- Two of these hold a radar's mounting plate on the front crossbar of a drone's landing gear.
- Crossbar: aluminium tube, 17.46 mm outside, level. Datum: its axis.
- The mounting plate stands upright, its back 24 mm ahead of the axis. Two M3 screws per clamp come through it, 8 mm above and 8 mm below the axis.
- The clamps stand 48 mm either side of the plate's middle; the sensor sits 10 mm to one side of it.
- The sensor must be levelled by turning it round the bar, then stay put.
- Carried weight: about 0.13 kg on both clamps, 38 mm ahead of the axis at most; three times that in a hard landing.
- No hole may be drilled in the bar for it.
- Spray, mud and washing.
- Quantity: 4,800 a year.

The sensor has to turn for levelling and then hold by friction, so each part is a slit clamp. The load is small: 0.13 kg at three times its weight, 38 mm out, is about 0.15 N m over two clamps. Screw threads, not strength, set the thickness.

I laser-cut the profile from 7.94 mm 6061 plate. An M3 thread in its edge then has about 2.5 mm of metal on each side. The bore is 17.56 mm, 0.1 mm over the bar, so it slides on before tightening. A laser holds only about ±0.1 mm in plate this thick and leaves a taper, so the bore is cut 0.5 mm small and then milled to size.

A 3 mm slit runs rearward from the bore. One M3 screw, 16 mm behind the axis, passes the upper jaw and threads into the lower one, so no nut is needed. The front face is flat, 24 mm from the axis and 28 mm high, with two blind M3 threads for the plate. The edge holes are drilled and tapped after cutting, and the part is anodised.

The part in build123d (millimetres):

```python
"""Radar clamp. The bar's axis is z, and one side of the clamp lies on z = 0; y points up and -x ahead."""

from collections import namedtuple
from math import atan2, cos, radians, tan
from build123d import *

X, Y, Z = Vector(1, 0, 0), Vector(0, 1, 0), Vector(0, 0, 1)
SIDES = (-1, 1)
CUT = Mode.SUBTRACT
PITCH = {3: 0.5, 4: 0.7, 5: 0.8, 16: 1.5}  # ISO metric; M16 is fine
TAP_DRILL = {3: 2.5, 4: 3.3, 5: 4.2, 16: 14.5}
CLEAR = {3: 3.4, 4: 4.5, 5: 5.5}
SEAT_PLAY = 0.1
POD_SLIT = 3
BAR_D = 17.462
RADAR_CLAMP = 7.94
CLAMP_REACH, CLAMP_HIGH, CLAMP_BOLT, CLAMP_SCREW = 24, 28, 16, 8
Bore = namedtuple("Bore", "at along d depth tap blind", defaults=(False, False))


def drill(holes):
    """Holes; a blind thread has its tap drill's lead and point under it."""
    tools = []
    for h in holes:
        tool = Solid.make_cylinder(h.d / 2, h.depth, Plane(h.at, z_dir=h.along))
        if h.blind:
            r, deep = TAP_DRILL[h.d] / 2, h.depth + 2 * PITCH[h.d]
            point = Solid.make_cone(r, 0, r / tan(radians(59)), Plane(Vector(h.at) + Vector(h.along) * deep, z_dir=h.along))
            tool = tool.fuse(Solid.make_cylinder(r, deep, Plane(h.at, z_dir=h.along)), point)
        tools.append(tool)
    add(tools, mode=CUT)


def outline(corners, inset=0, z=0):
    """A face through corners (x, y, radius), anticlockwise, drawn in by inset."""
    points, runs = [Vector(c[0], c[1], z) for c in corners], []
    for k, corner in enumerate(corners):
        a, b = (points[k] - points[k - 1]).normalized(), (points[(k + 1) % len(points)] - points[k]).normalized()
        turn = atan2(a.cross(b).Z, a.dot(b))
        at = points[k] + Z.cross(a + b).normalized() * (inset / cos(turn / 2))
        r = max(corner[2] - inset * (1 if turn > 0 else -1), 0.4) if len(corner) > 2 and corner[2] else 0
        back = r * tan(abs(turn) / 2)
        runs.append((at - a * back, at + (b - a).normalized() * (r / cos(turn / 2) - r), at + b * back) if r else (at,))
    edges = []
    for run, following in zip(runs, runs[1:] + runs[:1]):
        edges += [Edge.make_three_point_arc(*run)] if len(run) > 1 else []
        edges.append(Edge.make_line(run[-1], following[0]))
    return Face(Wire(edges))


def radar_clamp_holes():
    jaw = (CLAMP_HIGH - POD_SLIT) / 2
    bolt = [Bore((CLAMP_BOLT, CLAMP_HIGH / 2, RADAR_CLAMP / 2), -Y, CLEAR[3], jaw), Bore((CLAMP_BOLT, -CLAMP_HIGH / 2, RADAR_CLAMP / 2), Y, 3, jaw, True)]
    return bolt + [Bore((-CLAMP_REACH, s * CLAMP_SCREW, RADAR_CLAMP / 2), X, 3, 7, True, True) for s in SIDES]


with BuildPart() as part:
    with BuildSketch():
        add(outline([(-CLAMP_REACH, -CLAMP_HIGH / 2, 1), (CLAMP_BOLT + 6, -CLAMP_HIGH / 2, 3), (CLAMP_BOLT + 6, CLAMP_HIGH / 2, 3), (-CLAMP_REACH, CLAMP_HIGH / 2, 1)]))
        Circle((BAR_D + SEAT_PLAY) / 2, mode=CUT)
        Rectangle(CLAMP_REACH, POD_SLIT, align=(Align.MIN, Align.CENTER), mode=CUT)
    extrude(amount=RADAR_CLAMP)
    drill(radar_clamp_holes())

result = part.part
```
